- Function: top of a quadcopter's pod. It ties two side walls together, carries two radios underneath, and bears a 100 g recording camera on top.
- Datum: y runs down the slope from the pod's crown; z = 0 is the top face; x = 0 is midway between the walls.
- Walls: 28 mm apart, with 3.2 mm holes at y = 13.5, z = -3.5 and 2.2 mm holes at y = 52.7, z = -2.8.
- Video transmitter: 22 × 20 × 4.5 mm, taped below at y = 29, and also held by a 2.5 × 1 mm cable tie at y = 34.4.
- Receiver: 10 × 15 mm, taped below at x = 3, y = 48.
- The pilot's camera tilts in front. Its top must come to rest against this part at y = 13.5, z = -7.
- Worst load: 6.3 N downward in a hard climb.
- Quantity: 200 a year.

Most of this part is a 2 mm sheet, 28 mm wide, from y = 10 to 55.5. It is PETG, printed solid on its top face, so the bar, ribs and lugs all grow upward.

The front edge is a bar 7 mm deep. It takes a threaded insert at each end, in holes 4 mm wide and 6.5 mm deep, and its underside at z = -7 is the camera's stop. The rear needs no second pair of screws: lugs 5.6 mm deep hold a 2 mm pin on each side, 5 mm deep.

Ribs 1.4 mm wide join the bar to the lugs and leave 25.2 mm between them for the 22 mm transmitter. Two slots pass its tie. Even without the ribs, 6.3 N in the middle of the 39 mm span gives only 3.8 MPa in the sheet at the slots.

The model, in build123d:

```python
"""Roof. Its top is z = 0, and y runs down the slope from the crown."""

from build123d import *

UP = (Align.CENTER, Align.CENTER, Align.MIN)
DOWN = (Align.CENTER, Align.CENTER, Align.MAX)
INSERT_D = 4
INSERT_HOLE = 6.5
POD_GAP = 28
ROOF_SCREW = (13.5, -3.5)
ROOF_PIN = (52.7, -2.8)
ROOF_T, ROOF_END = 2, 55.5
ROOF_RIB = 1.4
PIN_D = 2
PIN_IN = 5
TIE_AT, TIE_W, TIE_T = 34.4, 2.5, 1
VTX_W = 22


def rounded(corners):
    """A face through (x, y, radius) corners."""
    with BuildSketch() as face:
        with BuildLine():
            Polyline(*[c[:2] for c in corners], close=True)
        make_face()
        for x, y, radius in corners:
            if radius:
                fillet(face.vertices().sort_by_distance((x, y, 0))[0], radius)
    return face.sketch


def end_holes(width, spot, diameter, depth):
    """Blind holes from both ends of a cross piece, at spot (y, z)."""
    with BuildPart() as holes:
        with Locations(*[Pos(side * width / 2, *spot) * Rot(0, -90 * side, 0) for side in (-1, 1)]):
            Cylinder(diameter / 2, depth, align=UP)
    return holes.part


(along, above), lug = ROOF_SCREW, ROOF_END - ROOF_PIN[0]
nose = along + above
with BuildPart() as roof:
    extrude(Plane.YZ * rounded([(nose, -1.6, 1), (nose + 1.6, 0, 1), (ROOF_END, 0, 0), (ROOF_END, -ROOF_T, 0), (along - above, -ROOF_T, 0),
                                (along - above, 2 * above, 3), (nose, 2 * above, 3)]), POD_GAP / 2, both=True)
    with Locations(*[(side * (POD_GAP - PIN_IN - 1) / 2, ROOF_PIN[0], 0) for side in (-1, 1)]):
        Box(PIN_IN + 1, 2 * lug, 2 * lug, align=DOWN)
    with Locations(*[(side * (POD_GAP - ROOF_RIB) / 2, (along + ROOF_PIN[0]) / 2, 0) for side in (-1, 1)]):
        Box(ROOF_RIB, ROOF_PIN[0] - along, 2 * lug, align=DOWN)
    add(end_holes(POD_GAP, ROOF_SCREW, INSERT_D, INSERT_HOLE), mode=Mode.SUBTRACT)
    add(end_holes(POD_GAP, ROOF_PIN, PIN_D + 0.1, PIN_IN), mode=Mode.SUBTRACT)
    with Locations(*[(side * (VTX_W + TIE_T) / 2, TIE_AT, 0) for side in (-1, 1)]):
        Box(TIE_T + 0.8, TIE_W + 0.7, ROOF_T, align=DOWN, mode=Mode.SUBTRACT)

result = roof.part
```
